A sliding guard door of about 90 kg runs on a rail along the floor. At each end of its travel a guide block meets a rubber buffer. Design the stop behind the rubber.

- The rubber is 40 mm wide, 25 mm high and 30 mm thick. It stands on the track's surface and is glued to the stop.
- The track is a steel strip, 20 mm thick and 70 mm wide, that can be tapped.
- At the shut end the rubber's back is 58 mm from the middle of the doorway, where the other door's stop begins. At the open end 68 mm is free.
- A door pushed at 0.5 m/s hits the rubber with about 3 kN.
- The stop can be hit hundreds of times a day and must not creep.
- Two a door, 48 a year in all.

The stop is a plain block, because all it does is stand still behind the rubber. It has the rubber's own face, 40 x 25 mm, so the glue joint is fully backed and nothing overhangs.

The shut end gives it 58 mm of length, and it uses all of that: a long foot resists tipping. One length serves both ends.

Two M6 screws, 38 mm apart along the push, go through 6.6 mm holes into the track. Screws 40 mm long reach 15 mm into its 20. Friction alone does not surely hold the hit: screws of class 8.8 clamp with about 9 kN each, and 2 x 9 x 0.15 = 2.7 kN is less than 3. The stop could then creep by the play in its holes, up to 0.6 mm. So before the screws are tightened it is pushed back, away from the rubber, until it rests against them or, at the shut end, against the other door's stop. Two stops that touch hold a hit together, with 2 x 2.7 = 5.4 kN. If friction gave way, the screws would share 3 kN in shear, 3,000 / (2 x 20.1) = 75 MPa, well within an ordinary screw.

The block is laser-cut from 25 mm S235 plate, so outline and height need no milling. It is then drilled and powder-coated.

The part in FreeCAD (millimetres):

```python
"""Door stop. The origin is the middle of the block, 12.5 mm above the track; x runs along the push, z up."""

import FreeCAD as App
import Part
from FreeCAD import Vector

CLEAR = {3: 3.4, 4: 4.5, 5: 5.5, 6: 6.6, 8: 9, 10: 11, 12: 13.5, 16: 17.5, 20: 22, 24: 26}  # ISO 273 medium
DOOR_STOP_L = 58
DOOR_STOP_W = 40
DOOR_STOP_SCREW = 19
DOOR_STOP_H = 25

w = DOOR_STOP_L
h = DOOR_STOP_W
t = DOOR_STOP_H
d = CLEAR[6]

plate = Part.makeBox(w, h, t, Vector(-w / 2, -h / 2, -t / 2))
for x in (DOOR_STOP_SCREW, -DOOR_STOP_SCREW):
    plate = plate.cut(Part.makeCylinder(d / 2, t + 2, Vector(x, 0, -t / 2 - 1)))

result = plate
Part.show(result)
```
